At a palletizing arm's elbow, a bell crank swings on a pin that stands on the side of the lower arm. The pin is fitted from outside, before the crank. Distances are in mm from the arm's boss.

- Boss: cast aluminium, Ø80 flat, with a Ø35 H7 bore 13 deep and six M8 threads, 21 deep, on radius 29.5.
- Crank hub: turns from 17 outward; its cover leaves room up to 102.
- Seal: lip for Ø42, at 17 to 24.
- Taper roller bearings 35 × 55 × 14, inner rings at 31 to 45 and 79 to 93, with a loose sleeve between them.
- An M30×1.5 lock nut, 7 high, on a tab washer 1.25 thick, with a tongue 5 wide reaching in to 12.5 from the axis, clamps this stack.
- Load: 13 kN across, at up to 77, in an emergency stop.
- 300 a year, in dusty air.

The boss is aluminium, so the pin should spread its load there. I give it a Ø78 flange, 15 thick, with a Ø35 spigot that takes the cross load. The tilting moment at the boss is 13 kN × 77 mm = 1,000 N·m. Six screws on a 29.5 radius share it at 11.3 kN for the worst one.

The crank's hub turns only 2 above the flange, so the M8 heads are sunk 8.5 deep. That leaves 6.5 of steel under them.

From the flange rises a Ø42 collar, 16 high. The seal runs on it and the first bearing stops against it. Where the Ø35 journal leaves it, the load makes 13 kN × 46 mm = 598 N·m, or 142 MPa, which this steel carries easily. The size comes from the bearings, then, and not from strength. The Ø35 journal and the collar are ground, and a thread with a 6 mm slot takes nut and tab washer. The end lies at 101.25, just inside the cover.

It is turned in one piece from pre-hardened 42CrMo4.

CAD program (OpenSCAD, mm):

```openscad
// Crank pin.

$fn = 96;

EPS = 0.01;
LEAD = 0.6;
CLEAR = 9;  // M8

MAIN_BEARING = [35, 55, 14];  // 32907
MAIN_SEAL = [42, 62, 7];
MAIN_NUT = [30, 1.5, 45, 7];  // nut KM6
MAIN_LOCK = [38, 49, 1.25, 5, 12.5];
CRANK_COLLAR = 16;
CRANK_SLEEVE = 34;
// the crank pin's foot
CRANK_FLANGE = [78, 15];
CRANK_SPIGOT = [35, 12];
CRANK_SCREWS = [29.5, 6];  // radius, count
CRANK_SINK = 8.5;
SINK_D = 14;

JOURNAL = 0.01;  // k6
CRANK_STACK = CRANK_COLLAR + 2 * MAIN_BEARING[2] + CRANK_SLEEVE;

// z = 0 is the underside of the collar, on which the seal runs; the foot lies below.
end = CRANK_STACK + MAIN_LOCK[2] + MAIN_NUT[3];

// Width, and the floor's distance from the axis: it takes the lock washer's tongue.
width = MAIN_LOCK[3] + 1;
floor_x = MAIN_LOCK[4] - 0.5;

// Thread relief
root = MAIN_NUT[0] - 1.6 * MAIN_NUT[1];
low = CRANK_STACK - 2 * MAIN_NUT[1];
high = CRANK_STACK;

// A close slip fit with its lead-in, from its end at z up to the shoulder.
function spigot_end(d, z, shoulder) =
    [[d - 2, z], [d - 0.02, z + 1], [d - 0.02, shoulder]];

// (diameter, z) from its end to the collar
foot = concat(
    spigot_end(CRANK_SPIGOT[0], -CRANK_FLANGE[1] - CRANK_SPIGOT[1], -CRANK_FLANGE[1]),
    [[CRANK_FLANGE[0], -CRANK_FLANGE[1]], [CRANK_FLANGE[0], 0]]
);

journal = MAIN_BEARING[0] + JOURNAL;
collar = MAIN_SEAL[0];

// (diameter, z) from the collar to the threaded end
nose = [
    [collar, 0], [collar, CRANK_COLLAR - LEAD], [collar - 1.2, CRANK_COLLAR],
    [journal, CRANK_COLLAR], [journal, low - LEAD], [journal - 1.2, low],
    [root, low], [root, high],
    [MAIN_NUT[0], high], [MAIN_NUT[0], end - LEAD], [MAIN_NUT[0] - 1.2, end]
];

// A body of revolution about z, from (diameter, z) corners.
module turned(profile)
    rotate_extrude()
        polygon([for (p = profile) [p[0] / 2, p[1]]]);

module screw_hole() {
    translate([0, 0, -CRANK_SINK])
        cylinder(d = SINK_D, h = CRANK_SINK + EPS);
    translate([0, 0, -CRANK_FLANGE[1] - 1])
        cylinder(d = CLEAR, h = CRANK_FLANGE[1] + 1);
}

module tongue_slot()
    translate([floor_x, 0, end])
        rotate([90, 0, 90])
            linear_extrude(MAIN_BEARING[0])
                hull()
                    for (side = [-1, 1])
                        translate([0, side * (end - CRANK_STACK)])
                            circle(d = width);

difference() {
    turned(concat([[0, foot[0][1]]], foot, nose, [[0, end]]));
    for (k = [0 : CRANK_SCREWS[1] - 1])
        rotate([0, 0, 360 * k / CRANK_SCREWS[1]])
            translate([CRANK_SCREWS[0], 0, 0])
                screw_hole();
    tongue_slot();
}
```
